This is the base of an indoor delivery robot, 93 kg loaded; 1,500 are needed a year, without welding. Datum: the floor midway between the drive wheels, y to the rear. Four castors bolt up against z = 95 at (±130, ±184), each by four M6 screws 48 mm apart; their wheels trail the swivel by 16 mm, and one may push up with 300 N on a sill. Posts at (±176, ±154) carry everything above on M6 screws. The 45 mm wide drive wheels run at x = ±168. Their swing arms pivot at (±118, −107), 47 mm up, in forks 50.6 mm wide screwed under a floor at z = 33 on a 20 × 22 mm pattern about y = −97, and pull with 194 N each. A battery 130 × 165 × 126 mm stands at z = 33 and leaves downward; its plugs need room behind it. A motor driver screws on at (0, −174), 140 × 64 mm apart. The battery rests on a hatch, held under the floor by M4 screws at (±82, −64) and (±82, 100), and leaves with its strap, which is 44 mm wide about y = 40 and reaches out to x = ±86. Rubber buffers for the arms stand on the floor at (±118, −33) on M6 studs. Wheel guards lie on the ledges, on M4 screws at (±183, ±138) and (±183, ±170). Skirt lugs grip the front and rear edges between z = 95 and 99, with M3 screws at (±52, ±228). The charging terminals need the middle 72 mm of the rear edge kept clear from y = 212 on. Floors are mopped.

Castors at 95 mm and a battery at 33 mm call for two levels. One 4 mm S235 sheet gives both: four folds make a tub 280 mm wide with a ledge at each end, and no weld is needed. Powder coat keeps mop water off.

The posts stand about 55 mm from the castor centres, so payload goes almost straight down through the ledges. A castor's wheel trails its swivel by 16 mm, so the lever can reach 71 mm, and at 300 N the moment is 21,300 N mm. Over the 62 mm width of a castor plate, 4 mm of sheet has a section modulus of 165 mm³, which gives 129 MPa; S235 yields at 235 MPa.

The floor between the ledges carries little, so it can be opened up. A 138 × 170 mm hole passes the battery and leaves 2.5 mm ahead of and behind it, which hems it in. A bay 56 mm wide takes its plugs. Slots let the fork legs reach up through the floor, which keeps the pivots low. The 14 mm holes under the axles admit a key for changing a wheel. Castor screws enter pressed-in nuts; the other threads are tapped in the sheet.

The model, in FreeCAD:

```python
"""Chassis. A tub for battery and swing arms, with a ledge over each pair of casters."""

import math

import FreeCAD as App
import Part
from FreeCAD import Vector

HALF_W, HALF_L, CORNER = 202, 245, 75
SIDES = (1, -1)
LUG_X = (-126, -52, 52, 126)
LUG_SCREW_Y = -228
LUG_SCREWS = [(x, LUG_SCREW_Y) for x in LUG_X[1:3]]
FLOOR_Z, CHASSIS_T, TUB_X, TUB_Y, CASTER_H = 33, 4, 140, 123, 95
CASTERS = [(s * 130, y) for y in (-184, 184) for s in SIDES]
CASTER_HOLES = 48
ARM_X = 118
ARM_W = 40
PIVOT_Z = 47
FORK_W, FORK_L, FORK_T, FORK_Y, FORK_HOLES = ARM_W + 10.6, 38, 4, -97, (20, 22)
CLAMP_SCREW_Y = 17.5
BUFFER_Y = -33
LOWER_POSTS = [(s * 176, y) for y in (-154, 154) for s in SIDES]
GUARD_SCREWS = [(183, s * y) for y in (138, 170) for s in SIDES]
BATTERY, STRAP_Y, STRAP_W, STRAP_SCREW_X = (130, 165, 126), 40, 44, 78
HATCH_Y = (-85, 110)
HATCH_SCREWS = [(s * 82, y) for y in (-64, 100) for s in SIDES]
PLUG_BAY_X = (-56, 0)  # the tub's floor hems the battery in all round; its plugs pass through a bay behind it
DRIVER_Y = -174
DRIVER_HOLES = (140, 64)
NUT_HOLE = {4: 5.4, 6: 8.7}


def outline(*corners):
    """A face with square corners in XY; a corner's third number is its radius."""
    points = [Vector(c[0], c[1], 0) for c in corners]
    bends = []
    for i, corner in enumerate(corners):
        point = points[i]
        r = corner[2] if len(corner) == 3 else 0
        back = (points[i - 1] - point).normalize()
        ahead = (points[(i + 1) % len(points)] - point).normalize()
        middle = point + (back + ahead) * (r * (1 - math.sqrt(0.5)))
        bends.append((r, point + back * r, middle, point + ahead * r))
    edges = []
    for (r, start, middle, end), following in zip(bends, bends[1:] + bends[:1]):
        if r:
            edges.append(Part.Arc(start, middle, end).toShape())
        edges.append(Part.LineSegment(end, following[1]).toShape())
    return Part.Face(Part.Wire(edges))


def both(*half):
    """The points of one half, then those of the mirrored half on the way back."""
    return [*half, *((-p[0], *p[1:]) for p in reversed(half))]


def grid(w, h, at=(0, 0)):
    return [(at[0] + i * w / 2, at[1] + j * h / 2) for i in SIDES for j in SIDES]


def span(x0, x1, y0, y1, r, z, height):
    """An upright block with rounded corners."""
    face = outline((x0, y0, r), (x1, y0, r), (x1, y1, r), (x0, y1, r))
    face.translate(Vector(0, 0, z))
    return face.extrude(Vector(0, 0, height))


def block(w, h, r, z, height, at=(0, 0)):
    x, y = at
    return span(x - w / 2, x + w / 2, y - h / 2, y + h / 2, r, z, height)


def holes(d, at):
    return [Part.makeCylinder(d / 2, 100, Vector(x, y, 0)) for x, y in at]


CASTER_SCREWS = [p for at in CASTERS for p in grid(CASTER_HOLES, CASTER_HOLES, at)]
SKIRT_SCREWS = [(x, s * y) for s in SIDES for x, y in LUG_SCREWS]
FORK_SCREWS = both(*grid(*FORK_HOLES, (ARM_X, FORK_Y)))
AXLE_SCREWS = both(*((ARM_X, s * CLAMP_SCREW_Y) for s in SIDES))

low, high, ledge = FLOOR_Z + CHASSIS_T / 2, CASTER_H + CHASSIS_T / 2, TUB_Y + 9
leg = FORK_W / 2 - FORK_T

ledges = block(2 * (HALF_W - 12), 2 * (HALF_L - 12), CORNER - 12, CASTER_H, CHASSIS_T)
ledges = ledges.cut(Part.makeBox(500, 2 * ledge, CHASSIS_T, Vector(-250, -ledge, CASTER_H)))

# the section of the folded sheet, in (y, z), bent at an inside radius of 5
half_t, bend = CHASSIS_T / 2, 5
under = both(
    (ledge, high - half_t),
    (TUB_Y + half_t, high - half_t, bend),
    (TUB_Y + half_t, low - half_t, bend + CHASSIS_T),
)
over = both(
    (ledge, high + half_t),
    (TUB_Y - half_t, high + half_t, bend + CHASSIS_T),
    (TUB_Y - half_t, low + half_t, bend),
)
section = outline(*under, *reversed(over))
section.Placement = App.Placement(Vector(-TUB_X, 0, 0), App.Rotation(Vector(1, 1, 1), 120))
tub = ledges.fuse(section.extrude(Vector(2 * TUB_X, 0, 0))).removeSplitter()

tub = tub.cut(block(72, 66, 6, CASTER_H, CHASSIS_T, (0, HALF_L)))  # clear of the charging terminals
for at in both(*((ARM_X + s * leg, FORK_Y - FORK_L / 2) for s in SIDES)):
    tub = tub.cut(block(2 * FORK_T + 1, 2 * FORK_L + 6, 2, 0, PIVOT_Z, at))  # for the forks' legs
tub = tub.cut(block(BATTERY[0] + 8, -2 * HATCH_Y[0], 4, 0, 50))
tub = tub.cut(span(*PLUG_BAY_X, 0, HATCH_Y[1], 4, 0, 50))
tub = tub.cut(block(2 * STRAP_SCREW_X + 20, STRAP_W + 6, 4, 0, 50, (0, STRAP_Y)))
tub = tub.cut(holes(NUT_HOLE[6], CASTER_SCREWS))
tub = tub.cut(holes(14, AXLE_SCREWS))  # for the heads at full drop, and for the key to change a wheel
tub = tub.cut(holes(6, both((ARM_X, BUFFER_Y))))
tub = tub.cut(holes(6.6, LOWER_POSTS))
tub = tub.cut(holes(4, HATCH_SCREWS + FORK_SCREWS + both(*GUARD_SCREWS) + grid(*DRIVER_HOLES, (0, DRIVER_Y))))
tub = tub.cut(holes(3, SKIRT_SCREWS))

result = tub.removeSplitter()
Part.show(result)
```
